- Guides a sliding box boom inside its housing, at the sides and at the top and bottom.
- Between the boom's steel faces and the 20 mm thick housing walls there is a gap of 20 mm all round.
- The boom slides 1,900 mm at 150 mm/s, in heat and scale, with little or no grease.
- Worst load: about 41 kN on one pad, when the slew drive brakes with the boom fully out.
- Fitters must be able to change a pad while the boom stays in the housing. They can reach the outside of the walls and the housing's open ends.
- 36 pads a year.

A pad that is changed with the boom in place has to come out along the gap. So it is a flat block without lips, held only by screws from outside the housing. Once they are out, it slides to the open end.

Of the 20 mm gap it fills 19, which leaves 1 mm for the boom to run freely. On 160 × 100 mm, 41 kN makes only 2.6 MPa. Phosphor bronze bears that nearly dry, stands the heat, and wears before the boom does.

Two M8 threads, 90 mm apart, take countersunk screws. A 30 mm screw through the 20 mm wall enters the pad by 10 mm, so 9 mm can wear away before steel touches steel.

The blocks are sawn from flat bar, then drilled and tapped.

CAD program (build123d, mm):

```python
"""Wear pad. Screwed from outside, so that it slides out of the housing's mouth with the boom in place."""

from math import asin, atan2, cos, hypot, pi, sin
from build123d import *

WEAR_L = 160
WEAR_W = 100
WEAR_T = 19
WEAR_PITCH = 90


def belt(wheels, closed=True, shift=0):
    """Lines (start, end) and arcs (start, middle, end) of a belt round wheels (x, y, r): r > 0 turns left, r < 0 right, 0 is a corner. Shift moves it to the left."""
    pairs = list(zip(wheels, wheels[1:] + wheels[:1] * closed))
    ways = [atan2(b[1] - a[1], b[0] - a[0]) - asin((b[2] - a[2]) / hypot(b[0] - a[0], b[1] - a[1])) for a, b in pairs]

    def on(wheel, way):
        return wheel[0] + (wheel[2] - shift) * sin(way), wheel[1] - (wheel[2] - shift) * cos(way)

    runs = []
    for k, (a, b) in enumerate(pairs):
        runs.append((on(a, ways[k]), on(b, ways[k])))
        if b[2] and (closed or k + 1 < len(pairs)):
            hand, out = (1 if b[2] > 0 else -1), ways[(k + 1) % len(ways)]
            turn = hand * (hand * (out - ways[k]) % (2 * pi))
            runs.append((on(b, ways[k]), on(b, ways[k] + turn / 2), on(b, out)))
    return runs


def sketch(runs):
    with BuildSketch() as face:
        with BuildLine():
            for run in runs:
                Line(*run) if len(run) == 2 else ThreePointArc(*run)
        make_face()
    return Sketch([f if f.normal_at().Z > 0 else -f for f in face.faces()])


def outline(*wheels):
    """The face inside a belt; a wheel without a radius is a corner."""
    return sketch(belt([(*w, 0)[:3] for w in wheels]))


def centred(length, width, r=0):
    return outline(*[(sx * (length / 2 - r), sy * (width / 2 - r), r) for sx, sy in ((-1, -1), (1, -1), (1, 1), (-1, 1))])


def plate(face, t, *holes, windows=()):
    """A flat piece on z = 0, with sets of through holes (diameter, places) and windows."""
    with BuildPart() as part:
        with BuildSketch():
            add(face)
            for d, spots in holes:
                with Locations(*spots):
                    Circle(d / 2, mode=Mode.SUBTRACT)
            for window in windows:
                add(window, mode=Mode.SUBTRACT)
        extrude(amount=t)
    return part.part


SIDES = (-1, 1)


def wear_holes(x, across):
    return [(x + s * WEAR_PITCH / 2, across) for s in SIDES]


result = plate(centred(WEAR_L, WEAR_W), WEAR_T, (8, wear_holes(0, 0)))
```
